- Task: lead a focused laser beam and a jet of air to the work together, and hold the protective window in place.
- Datum: underside of the plate it screws into; up is positive.
- The plate has an M14 x 1 thread up to 6.5 mm, then a 13 mm bore. The window's lower face is at 9.5 mm, with a 10 x 1.5 mm O-ring under it that needs 20% squeeze.
- Air, 30 l/min at most, enters from one side through a 2.5 mm hole at 6.3 mm.
- The beam is about 4 mm across at the window and comes to a focus at -26 mm, on the work. Keep 3 mm off the work.
- Users unscrew it by hand to clean the window.
- Hot smoke and spatter; 500 a year.

A round part with a fine thread that is often undone: brass C360 turns cleanly and does not seize in an aluminium plate.

The top stands at 8.3 mm, which leaves the O-ring 1.2 of its 1.5 mm. The thread can stop at any angle, so the air must find its way round. A neck 10.5 mm across and 2.6 mm high forms a ring channel in the 13 mm bore. Each way round offers 3.3 mm², together more than the 4.9 mm² inlet. A 2.5 mm cross hole then lets air into the bore from two sides, just under the window, and keeps smoke off it.

The bore steps from 8 to 5 to 2.5 mm, following the beam as it narrows. At 30 l/min the air leaves the 2.5 mm orifice at about 100 m/s. Outside, an 18 mm flange gives a seat and a grip, and a cone runs down to a 4.5 mm tip at -23 mm, with 1 mm of wall.

The part in build123d (millimetres):

```python
"""Nozzle."""

import math
from build123d import *

NOZZLE_THREAD = 14
NOZZLE_STUD = 5
NOZZLE_L = 23
NOZZLE_RELIEF = (1.6, 0.8)  # width and depth
NOZZLE_FLANGE, NOZZLE_BODY, NOZZLE_TIP = (18, 4), (16, 10), 4.5  # diameter and reach; the flange is knurled
NOZZLE_BORES = ((8, 8), (5, 15), (2.5, NOZZLE_L + 1))
GALLERY_D, GALLERY_L, NOZZLE_LAND = 10.5, 2.6, 12.5  # the air's way round the nozzle, and the land above it
WINDOW_T = 1
WINDOW_SEAT = 10.5
WINDOW_GAP = 1.2
NOZZLE_TOP = WINDOW_SEAT - WINDOW_T - WINDOW_GAP
DUCT_R = 19.5
DUCT_ANGLE = 32
AIR_D = 2.5
AIR_Z = NOZZLE_STUD + GALLERY_L / 2
DUCT = (DUCT_R * math.cos(math.radians(DUCT_ANGLE)), DUCT_R * math.sin(math.radians(DUCT_ANGLE)))
DOWN = (Align.CENTER, Align.CENTER, Align.MAX)
Z = Vector(0, 0, 1)


def at(x, y, z, up=Z, along=None):
    """The place of a piece whose z points along up, and whose x along along."""
    return Plane((x, y, z), x_dir=along, z_dir=up).location


def bore(d, deep):
    Cylinder(d / 2, deep, align=DOWN, mode=Mode.SUBTRACT)


def drilled(d, deep, point=140):
    """A blind hole that ends in the drill's point."""
    tip = d / 2 / math.tan(math.radians(point / 2))
    bore(d, deep)
    with Locations((0, 0, -deep)):
        Cone(0, d / 2, tip, align=DOWN, mode=Mode.SUBTRACT)


def outline(points):
    """A polygon from corners (x, y) or (x, y, radius)."""
    with BuildSketch(mode=Mode.PRIVATE) as sketch:
        turn = sum(a[0] * b[1] - a[1] * b[0] for a, b in zip(points, points[1:] + points[:1]))
        Polygon(*[p[:2] for p in (points if turn > 0 else points[::-1])], align=None)
        for r in sorted({p[2] for p in points if len(p) > 2}):
            fillet([v for v in sketch.vertices() if any(p[2:] == (r,) and math.dist(p[:2], (v.X, v.Y)) < 1e-6 for p in points)], r)
    return sketch.sketch


DUCT_WAY = Vector(*DUCT, 0).normalized()


def nozzle_corners():
    r, (relief, deep) = NOZZLE_THREAD / 2, NOZZLE_RELIEF
    (flange, rim), (body, neck) = NOZZLE_FLANGE, NOZZLE_BODY
    return [(r - 0.7, NOZZLE_STUD), (r, NOZZLE_STUD - 0.7), (r, relief), (r - deep, relief), (r - deep, 0), (flange / 2, 0), (flange / 2, -rim), (body / 2, -rim - 1), (body / 2, -neck), (NOZZLE_TIP / 2, -NOZZLE_L)]


land, neck, under = NOZZLE_LAND / 2, GALLERY_D / 2, NOZZLE_STUD + GALLERY_L
collar = [(land, NOZZLE_TOP), (land, under), (neck, under), (neck, NOZZLE_STUD)]
with BuildPart() as nozzle:
    with BuildSketch(Plane.XZ):
        add(outline([(0, NOZZLE_TOP), *collar, *nozzle_corners(), (0, -NOZZLE_L)]))
    revolve(axis=Axis.Z)
    for d, reach in NOZZLE_BORES:
        with Locations((0, 0, NOZZLE_TOP)):
            drilled(d, NOZZLE_TOP + reach)
    with Locations(at(*(DUCT_WAY * GALLERY_D + Z * AIR_Z), DUCT_WAY)):
        bore(AIR_D, 2 * GALLERY_D)

result = nozzle.part
```
